When a tool changer arm swings onto an HSK-A63 holder, a small key must enter a slot in the holder's flange and keep it aligned with the spindle's drive dogs.

Heights are measured from the tool axis:
- The key's seat is 35 mm away: the floor of a 16 mm wide slot across a hook 15 mm thick. The V flanks of the hook's rib narrow this floor to 10.7 mm in the middle and 11.8 mm at the slot's walls. It has an M4 hole, tapped 8 mm deep, 0.5 mm off centre, away from the arm's shaft.
- The flange slot is 16 mm wide with its floor at 26.5 mm. The flange radius is 31.5 mm, and a groove 6.8 mm wide at the rim interrupts the slot's walls in the middle.
- The holder arrives on an arc of 225 mm radius about the shaft.
- Side load is about 50 N, with sliding contact at every change, in coolant.
- It must be replaceable and impossible to fit the wrong way round.
- 400 a year are needed.

Alignment needs a close fit, but the slot does not arrive straight. Its inner rim moves at atan(30.5 / 217) = 8° to the key's flank. I therefore lean the flank nearest the shaft by 10°, starting 4.5 mm above the seat, and leave the other one straight.

The key is 15.96 mm wide, which leaves 0.04 mm in the 16 mm slot. It is 8 mm tall and stops 0.5 mm short of the slot's floor. Its length is 13 mm with 1.5 mm corners, so the flats reach 5 mm to each side of the middle and meet the slot beyond the groove: the straight flank bears on its wall, the leaning one only on its rim. The key overhangs the narrowed floor of its seat by up to 1.1 mm at each end, which does no harm at 50 N.

It is milled from 42CrMo4 bar, nitrided against wear, then ground on the flanks. A 0.8 mm chamfer leads it in. The single M4 screw has its head sunk 4.5 mm and sits 0.5 mm off centre; turned round, the hole would miss the thread by 1 mm.

The part in OpenSCAD (millimetres):

```openscad
// Key. Enters the 16 mm slot of an HSK-A63 flange.
// Z runs from the key's seat toward the tool axis, which lies at Z = 35; X points away from the arm's shaft.

$fn = 96;

FLANGE_SLOT_W = 16;
FLANGE_SLOT_R = 26.5;
PLAY = 0.04;  // taken off the key's width, so that it slides in a 16 mm slot
CLEAR = [[4, 4.5], [5, 5.5], [6, 6.6], [8, 9]];
KEY_W = FLANGE_SLOT_W - PLAY;
KEY_T = 13;  // its flats reach the slot's walls on both sides of the groove
KEY_R = 1.5;
KEY_CHAMFER = 0.8;
KEY_TAPER = 10;  // the inner flank clears the arc on which the slot's rim swings in
KEY_TAPER_Z = 4.5;
KEY_SEAT = 35;
KEY_GAP = 0.5;
KEY_H = KEY_SEAT - FLANGE_SLOT_R - KEY_GAP;
KEY_M = 4;
KEY_SINK_D = 7.5;
KEY_SINK_DEPTH = 4.5;
KEY_SCREW_X = 0.5;  // off centre, so that the key fits one way round only

eps = 0.01;

module key_blank() {
    hull()
        for (x = [-1, 1], y = [-1, 1])
            translate([x * (KEY_W / 2 - KEY_R), y * (KEY_T / 2 - KEY_R), 0]) {
                cylinder(r = KEY_R, h = KEY_H - KEY_CHAMFER);
                translate([0, 0, KEY_H - KEY_CHAMFER])
                    cylinder(r1 = KEY_R, r2 = KEY_R - KEY_CHAMFER, h = KEY_CHAMFER);
            }
}

module key() {
    difference() {
        key_blank();

        // tapered inner flank
        translate([-KEY_W / 2, 0, KEY_TAPER_Z])
            rotate([0, KEY_TAPER, 0])
                translate([-KEY_W / 2, 0, 0])
                    cube([KEY_W, 2 * KEY_T, 2 * KEY_H], center = true);

        // screw hole and sink for its head
        translate([KEY_SCREW_X, 0, 0]) {
            translate([0, 0, -eps])
                cylinder(d = lookup(KEY_M, CLEAR), h = KEY_H + 2 * eps);
            translate([0, 0, KEY_H - KEY_SINK_DEPTH])
                cylinder(d = KEY_SINK_D, h = KEY_SINK_DEPTH + eps);
        }
    }
}

key();
```
